A robot's picker is raised by a shaft at each side. This piece passes the torque from the shaft to a plate on the picker. Needed: two a year.

Datum: the plate's inboard face, on the shaft's axis; outboard is positive.

- Shaft: 12 mm, with a parallel key 4 x 4 x 18 mm, round ended, to DIN 6885. The key stands 1.5 mm out of the shaft.
- Plate: 5 mm thick, with a 24.3 mm hole and four 4.5 mm holes on a 35 mm circle, at 45 degrees to the key.
- A shield covers the plate up to +15. It has a 24.4 mm hole about the axis.
- A bearing block begins at +25.
- Inboard, the space within 30 mm of the axis is free as far as -8, where on one side the edge of a flap begins.
- Torque: 12.5 N m in normal work, 40 N m at peak if one side carries everything, in both directions.
- The shaft must not creep along. Damp and mud.

The key decides the material. At 40 N m it pushes with 40 / 0.006 = 6,670 N. It bears on about 14 mm of straight length and 1.5 mm of height, which makes some 320 MPa. That is beyond 6061-T6 and within 7075-T6, so the hub is turned from 7075 and its keyway broached through. This alloy corrodes easily in damp and mud, so the hub is painted; the bore stays bare and is greased.

A flange, 46 mm across and 6 mm thick, lies against the plate's inboard face. Four M4 threads in it take screws from outside. Each carries 40 / (4 × 0.0175) = 571 N at peak.

The 24 mm barrel passes through the plate, centres it with 0.3 mm of play, and ends at +22, short of the bearing block. Its wall is 4.2 mm over the keyway. An M4 set screw at +17, a quarter turn from the key, stops the shaft from creeping. There it lies just outside the shield and can be reached. Both ends of the bore are chamfered by 0.3 mm for the shaft.

The model, in FreeCAD:

```python
"""Hub. z = 0 is the flange's inboard face, so the brief's datum lies at z = 6; +z points outboard."""

import FreeCAD as App
import Part
from FreeCAD import Vector
from math import cos, radians, sin

LEAD_IN = 0.3
SHAFT_D = 12
KEY_W = 4
KEY_TOP = 7.8
HUB_D, HUB_L, HUB_FLANGE_D, HUB_FLANGE_T, HUB_CIRCLE_R, HUB_SET_Z = 24, 28, 46, 6, 17.5, 23
Y = Vector(0, 1, 0)
Z = Vector(0, 0, 1)


def turned(u, v, angle):
    """A point of a plane, turned about its origin."""
    return u * cos(radians(angle)) - v * sin(radians(angle)), u * sin(radians(angle)) + v * cos(radians(angle))


def section(points):
    """A half section through (radius, z), to revolve about z."""
    return Part.Face(Part.makePolygon([Vector(r, 0, z) for r, z in [*points, points[0]]]))


def rod(d, start, way, length):
    """A cylinder from a point along a direction: a boss to add or a hole to take away."""
    return Part.makeCylinder(d / 2, length, Vector(*start), way)


def block(x0, x1, y0, y1, z0, z1):
    return Part.makeBox(x1 - x0, y1 - y0, z1 - z0, Vector(x0, y0, z0))


def holes(points, d):
    """Through holes along z, to take away."""
    return [rod(d, (u, v, -500), Z, 1000) for u, v in points]


def lead_in(d, mouth, inward, size=LEAD_IN):
    """The chamfer at the mouth of a bore, to take away."""
    return Part.makeCone(d / 2 + size, d / 2, size, Vector(*mouth), inward)


def keyed_bore(z0, z1):
    """A 12 mm bore with its keyway toward +x."""
    return [rod(SHAFT_D, (0, 0, z0), Z, z1 - z0), block(0, KEY_TOP, -KEY_W / 2, KEY_W / 2, z0, z1)]


p = section([(0, 0), (HUB_FLANGE_D / 2 - 0.5, 0), (HUB_FLANGE_D / 2, 0.5), (HUB_FLANGE_D / 2, HUB_FLANGE_T), (HUB_D / 2, HUB_FLANGE_T),
             (HUB_D / 2, HUB_L - 1), (HUB_D / 2 - 1, HUB_L), (0, HUB_L)]).revolve(Vector(0, 0, 0), Z, 360)
for tool in [
    *keyed_bore(0, HUB_L),
    lead_in(SHAFT_D, (0, 0, 0), Z),
    lead_in(SHAFT_D, (0, 0, HUB_L), -Z),
    *holes([turned(HUB_CIRCLE_R, 0, 45 + 90 * k) for k in range(4)], 4),
    rod(4, (0, 0, HUB_SET_Z), Y, HUB_D),
]:
    p = p.cut(tool)

result = p.removeSplitter()
Part.show(result)
```
